We need the surround for the service opening in a guide robot's pedestal. It stiffens the cut skin and gives the door something to rest on and screw to. Heights are from the floor, radii from the robot's vertical axis.

The pedestal's skin is a 4 mm plastic cone, outside radius 311 at height 8 and 267 at height 235. The opening at the back is 240 wide and 158 high, centred at height 125. The door is also 4 mm thick and must lie flush; its four M4 × 12 screws stand square to the skin on a 214 × 130 pattern about the same centre. Inside, a steel plate's top is at height 32 and a plywood disc's underside at 222. A socket panel, 160 wide and up to height 114, stands 270 behind the axis.

People step on the pedestal with 700 N. Indoor use, 12 a year.

The frame has to follow a cone and carry screw bosses square to it, and only 12 are needed, so I sinter it in PA12 and bond it inside the skin.

It is 264 × 182 mm outside. That laps the skin by 12 mm for the glue, and leaves 2 mm above the steel plate and 6 mm below the plywood. Inside the opening an 8 mm ledge carries the door. The frame is 7 mm thick, and its outer face lies on the skin's inner surface, so a 4 mm door comes flush.

The screws sit 5 to 6 mm inside the ledge's straight edges, where a plain rectangular window would leave them in the air. The window therefore has 45 mm corner radii, which fill the corners with material. A 12 mm boss at each screw reaches 15 mm below the outer surface, with a 5.6 mm hole for the common M4 heat-set insert 8 mm long. A 5 mm hole would be 0.6 mm too small: the insert would not start squarely and would push up too much melt. The 5.6 mm hole still leaves 3.2 mm of wall round it.

The part in OpenSCAD (millimetres):

```openscad
// Door frame. Bonded inside the pedestal; it stiffens the opening and is the door's ledge.
// Z = 0 is the skin's foot, 8 above the floor; the robot's back is at +Y

$fn = 96;
eps = 0.01;

PEDESTAL_FOOT_Z = 8;
PEDESTAL_TOP_Z = 235;
PEDESTAL_FOOT_R = 311;
PEDESTAL_TOP_R = 267;
PEDESTAL_WALL = 4;  // it gets stepped on
PEDESTAL_H = PEDESTAL_TOP_Z - PEDESTAL_FOOT_Z;
PEDESTAL_LEAN = (PEDESTAL_FOOT_R - PEDESTAL_TOP_R) / PEDESTAL_H;
DOOR_OPENING = [240, 158];
DOOR_Z = 125;
DOOR_LAP = 12;
DOOR_LEDGE = 8;
DOOR_FRAME_T = 7;
DOOR_SCREW_PITCH = [214, 130];
SCREW_BOSS_H = PEDESTAL_WALL + 11;

// The place on the pedestal's back, in its own coordinates, z above the floor; its Z points out.
module on_pedestal(x, z) {
    r = PEDESTAL_FOOT_R - (z - PEDESTAL_FOOT_Z) * PEDESTAL_LEAN;
    y = sqrt(r * r - x * x);
    translate([x, y, z - PEDESTAL_FOOT_Z])
        rotate([0, atan2(1, PEDESTAL_LEAN), atan2(y, x)])
            children();
}

module at_door_screws() {
    for (i = [-1, 1], j = [-1, 1])
        on_pedestal(i * DOOR_SCREW_PITCH[0] / 2, DOOR_Z + j * DOOR_SCREW_PITCH[1] / 2)
            children();
}

// The pedestal's cone, inset square to its skin; the frame stays below its rounded top edge.
module pedestal_form(inset = 0) {
    r = PEDESTAL_FOOT_R - inset * sqrt(1 + PEDESTAL_LEAN * PEDESTAL_LEAN);
    h = PEDESTAL_H - inset;
    cylinder(h = h, r1 = r, r2 = r - h * PEDESTAL_LEAN, $fn = 720);
}

module rounded_rectangle(size, r) {
    offset(r = r)
        square([size[0] - 2 * r, size[1] - 2 * r], center = true);
}

module door_outline() {
    difference() {
        rounded_rectangle([for (size = DOOR_OPENING) size + 2 * DOOR_LAP], DOOR_LAP);
        rounded_rectangle([for (size = DOOR_OPENING) size - 2 * DOOR_LEDGE], 45);
    }
}

intersection() {
    difference() {
        union() {
            difference() {
                translate([0, PEDESTAL_FOOT_R, DOOR_Z - PEDESTAL_FOOT_Z])
                    rotate([90, 0, 0])
                        linear_extrude(PEDESTAL_FOOT_R)
                            door_outline();
                pedestal_form(PEDESTAL_WALL + DOOR_FRAME_T);
            }
            at_door_screws()
                translate([0, 0, -SCREW_BOSS_H])
                    cylinder(h = SCREW_BOSS_H, r = 6);
        }
        at_door_screws()
            translate([0, 0, -SCREW_BOSS_H - eps])
                cylinder(h = SCREW_BOSS_H + 2 * eps, r = 2.8);  // for an M4 heat-set insert
    }
    pedestal_form(PEDESTAL_WALL + 0.05);
}
```
